In the nose of a foam survey aircraft, a 1.2 kg battery needs a firm floor on which it can be shifted to set the balance. Measure y aft from the nose and z up from the belly, in mm.

- Battery: 165 long, 65 wide, 52 high, held by two hook-and-loop straps 20 wide that pass beneath the floor. It normally sits at y = 185 and is moved fore and aft.
- Below: foam ribs 6 thick, with tops at z = 23, at y = 107, 152, 197, 243, 293 and 364.
- Front: a foam stop ends at y = 86.
- Rear: a 3 mm bulkhead with its front face at y = 364 has a slot 40.2 wide, open at the bulkhead's lower edge, from z = 23 to 26.1.
- Load: 4 g, so 47 N from the battery.
- Keep it light.
- 3,000 a year are needed.

With a rib about every 45 mm under the battery the 47 N is carried over short spans, so 3 mm plywood is ample. It is laser cut, which needs no tool.

The deck is 100 mm wide and narrows to 80 mm at its front end. A 40 mm tab, 3 mm long, enters the bulkhead's slot and fixes the rear.

Three pairs of strap slots lie at y = 130, 175 and 220. These places fall between the ribs, so a strap can pass underneath. Two pairs are used at a time, and the third lets the straps follow the battery as it is shifted. The slots leave 80 mm between them, clear of the 65 mm battery, and about 7 mm of wood outside. Behind the straps a 60 x 90 mm window with 10 mm corners takes out weight.

CAD program (build123d, mm):

```python
"""Battery deck. y runs aft from the nose; the underside lies on z = 0, which is 23 above the belly."""

from build123d import *

PLY = 3  # frame plywood
BULKHEAD_Y = (364, 489)
SLOT_PLAY = 0.2
DECK, DECK_WINDOW = [(40, 86), (50, 120), (50, BULKHEAD_Y[0])], (305, 60, 90)  # window: y, width, length
FOOT_TAB = 40
STRAP_Y, STRAP_SPAN = (130, 175, 220), 80  # the slots also take six cells of 16 Ah, 77 x 193 x 66, which lie against the bulkhead
STRAP_W = 20


def both_sides(half):
    """A symmetric outline from its half at x >= 0."""
    return [*half, *((-x, y) for x, y in reversed(half) if x)]


def strap_slots(width, *places):
    with BuildSketch() as slots:
        with Locations(*((side * (width + PLY) / 2, y) for side in (-1, 1) for y in places)):
            Rectangle(PLY, STRAP_W + SLOT_PLAY)
    return slots.sketch


y, *window = DECK_WINDOW
with BuildPart() as deck:
    with BuildSketch():
        Polygon(*both_sides(DECK), align=None)
        with Locations((0, BULKHEAD_Y[0])):
            Rectangle(FOOT_TAB, 2 * PLY)
        add(strap_slots(STRAP_SPAN, *STRAP_Y), mode=Mode.SUBTRACT)
        with Locations((0, y)):
            RectangleRounded(*window, 10, mode=Mode.SUBTRACT)
    extrude(amount=PLY)

result = deck.part
```
